A flat tie between a drone's arm and its equipment deck. Datum: the hull's axis; x runs out along the arm, z = 0 at the arm's axis.
- Arm: tube 45 × 0.7 mm that starts at x = 103. Two slits in its sides, 1.6 high, run to x = 123, their middle at z = −5.75.
- Hull socket round the arm: side grooves 45.4 mm apart over the bottom, 1.9 high, from x = 85.8 to 123.2.
- Deck: lies on top at z = −5, with 3.4 mm holes at x = 92, y = ±13. Its M3 screws come from above; no hand reaches below.
- It must set the arm's angle about its own axis before the bond cures.
- Load: a rotor lifts 41 N at x = 550. If the arm pivots at the socket's mouth, x = 200, its inner end presses down with 148 N, shared with the socket.
- 240 a year.

Slits and grooves lie in one plane, and the deck lies flat on top, so a flat plate does the job. I laser cut it from 1.5 mm 6061-T6, which enters the 1.6 mm slits with 0.1 mm for adhesive, and anodise it for the bond.

It is 45 mm wide. At the height of the slits the tube is only 43.5 mm across, so the tongue stands out 0.75 mm on each side and engages the hull's grooves. That fixes the arm's angle. The plate runs from x = 86 to 123, the full length of the slits.

Two 4.2 mm holes take M3 clinch nuts from below, so the deck lies flat and its screws need no second hand. If the tongue took all 148 N at the tube's end, 11 mm outside the screws, it would lever on its inner edge, 6 mm behind them. Each screw would then pull about 210 N, which an M3 holds easily.

The outer corners have a 0.5 mm chamfer to find the hull's grooves, the inner ones a 6 mm radius. A 16 × 30 mm window takes out weight.

CAD program (build123d, mm):

```python
"""Arm tongue. Its x is the radius along the arm; z = 0 is its underside, 6.5 mm below the arm's axis."""

from build123d import *

SHEET = 1.5
MOUTH_LEAD_IN = 0.5
ARM_D = 45
ARM_START = 103
TONGUE_R = (86, 123)
TONGUE_WINDOW = (16, 30)
TONGUE_HOLES = [(92, -13), (92, 13)]  # along and across the arm
CLINCH = {3: (4.2, 6.3, 1.5), 4: (5.4, 7.9, 2)}  # clinch nuts, by screw size: hole, body and height
nut_hole = CLINCH[3][0]

with BuildPart() as tongue:
    with BuildSketch() as outline:
        with Locations((sum(TONGUE_R) / 2, 0)):
            Rectangle(TONGUE_R[1] - TONGUE_R[0], ARM_D)
        fillet(outline.vertices().group_by(Axis.X)[0], 6)
        chamfer(outline.vertices().group_by(Axis.X)[-1], MOUTH_LEAD_IN)
        with Locations(((ARM_START + TONGUE_R[1]) / 2 - 3, 0)):
            RectangleRounded(*TONGUE_WINDOW, 6, mode=Mode.SUBTRACT)
        with Locations(*TONGUE_HOLES):
            Circle(nut_hole / 2, mode=Mode.SUBTRACT)
    extrude(amount=SHEET)

result = tongue.part
```
